Please design the part that holds the motor in a joint drive and lets us tension its belt.

Datum: the motor's axis, Y towards the joint, Z outward from the drive plate's inner face.
- Motor: 64 diameter (its rotor, below Z 25.5, 62), 28 long, 400 g. Its mounting face is at Z 33 and looks outward, with a pilot 22 × 2 and three M4 on a 40 circle, one towards +Y. Its leads leave towards +Y at X ±24 to ±32.
- The pulley's hub starts at Z 37, and the middle of the belt is at Z 49.75.
- Drive plate: a deck at Z 8, 70 wide, from Y −78 to +71, which you may tap. Its lower end is round, R35 about Y −43. A 66 well surrounds the motor.
- In some drives a cable rises through an 8 hole at Y 58, and must stay plugged in when the motor comes out.

The motor needs 4 mm of travel along Y. Peak torque is 1.2 Nm on a 24-tooth, 3 mm pitch pulley. We need 200 a year.

The motor has to hang from a face 25 mm above the deck with its shaft outward, so a bridge over it is the direct answer. At 200 a year I cut it from 3.04 mm 5052-H32 by laser and bend it four times, at an inside radius of one thickness.

The legs stand 76 apart and leave 6 mm at each side of the motor. The web ends at Z 36.04, below the pulley's hub. A width of 47 lets the motor's leads pass beside the leg.

At peak torque the belt's two strands differ by 1.2 / 0.01146 = 105 N. Both pull on the motor, and the slack one must stay taut, so I count 210 N. With half of it on each leg as a free cantilever, 42 from deck to belt, the stress is 4,410 / 72 = 61 MPa, under a third of the 193 at which 5052-H32 yields.

Four slots in the feet, at X ±11 and Y ±58, give the 4 mm of travel on M4 screws. The feet's corners are rounded 6 to clear the pocket's round end. An open slot 9 wide in the upper foot lets the mount lift off past the cable.

The full travel needs a wider well in the drive plate. The rotor reaches 3 mm into it, and 66 gives it only 2 mm of room each way, so it would touch the wall at both ends of the travel. I ask the plate's designer to open the well from 66 to 68, which leaves 1 mm there and still fits within the deck's 70. The mount's feet stand clear of the wider well.

The part in OpenSCAD (millimetres):

```openscad
// Motor mount. Origin on the motor's axis. The slots in its feet tension the belt.

$fn = 96;
eps = 0.01;

SHEET = 3.04;
CLEARANCE_M4 = 4.5;
DECK_Z = 8;
MOTOR_Y = -225;
MOTOR_FACE = 33;
MOTOR_PILOT_D = 22;
MOTOR_PCD = 40;
MOUNT_W = 47;
MOUNT_SPAN = 76;
MOUNT_L = 134;
BELT_TRAVEL = 4;
MOUNT_SCREWS = [for (y = [-58, 58], x = [-11, 11]) [x, y]];
FOOT_LEAD_Y = -167;
FOOT_LEAD_HOLE = 8;

t = SHEET;

function polar(r, angle) = [r * cos(angle), r * sin(angle)];

function circle_of(pcd, count, start = 90) =
    [for (k = [0 : count - 1]) polar(pcd / 2, start + 360 * k / count)];

function arc(centre, r, from, to, steps = $fn / 4) =
    [for (k = [0 : steps]) centre + polar(r, from + (to - from) * k / steps)];

function reversed(points) = [for (i = [len(points) - 1 : -1 : 0]) points[i]];

// One side of the bent strip, from end to end, at a distance s above its middle.
function side(s) =
    let (
        foot_bend = [-MOUNT_SPAN / 2 - 2 * t, DECK_Z + 2 * t],
        top_bend = [-MOUNT_SPAN / 2 + t, MOTOR_FACE - t],
        half = concat(
            [[-MOUNT_L / 2 - eps, DECK_Z + t / 2 + s]],
            arc(foot_bend, 1.5 * t - s, -90, 0),
            arc(top_bend, 1.5 * t + s, 180, 90)
        )
    )
    concat(half, [for (p = reversed(half)) [-p[0], p[1]]]);

// The edge view of the bent strip.
module strip() {
    polygon(concat(side(-t / 2), reversed(side(t / 2))));
}

// Drills down from a face at z.
module drill(z, places, d, depth) {
    for (p = places)
        translate([p[0], p[1], z - depth - eps])
            cylinder(d = d, h = depth + 2 * eps);
}

module slot(from, to, d) {
    hull()
        for (p = [from, to])
            translate(p) circle(d = d);
}

module rounded_rectangle(size, r) {
    offset(r = r) square([size[0] - 2 * r, size[1] - 2 * r], center = true);
}

MOTOR_HOLES = circle_of(MOTOR_PCD, 3);

module mount() {
    difference() {
        intersection() {
            rotate([90, 0, 90])
                linear_extrude(MOUNT_W + 2 * eps, center = true)
                    strip();
            translate([0, 0, DECK_Z - 1])
                linear_extrude(MOTOR_FACE + t - DECK_Z + 2)
                    rounded_rectangle([MOUNT_W, MOUNT_L], 6);
        }
        drill(MOTOR_FACE + t, [[0, 0]], MOTOR_PILOT_D + 0.4, t);
        drill(MOTOR_FACE + t, MOTOR_HOLES, CLEARANCE_M4, t);
        translate([0, 0, DECK_Z - eps])
            linear_extrude(t + 2 * eps) {
                for (p = MOUNT_SCREWS)
                    slot(p - [0, BELT_TRAVEL / 2], p + [0, BELT_TRAVEL / 2], CLEARANCE_M4);
                // open at the end, so the mount lifts off past the cable
                slot([0, FOOT_LEAD_Y - MOTOR_Y - BELT_TRAVEL / 2], [0, MOUNT_L / 2 + FOOT_LEAD_HOLE], FOOT_LEAD_HOLE + 1);
            }
    }
}

mount();
```
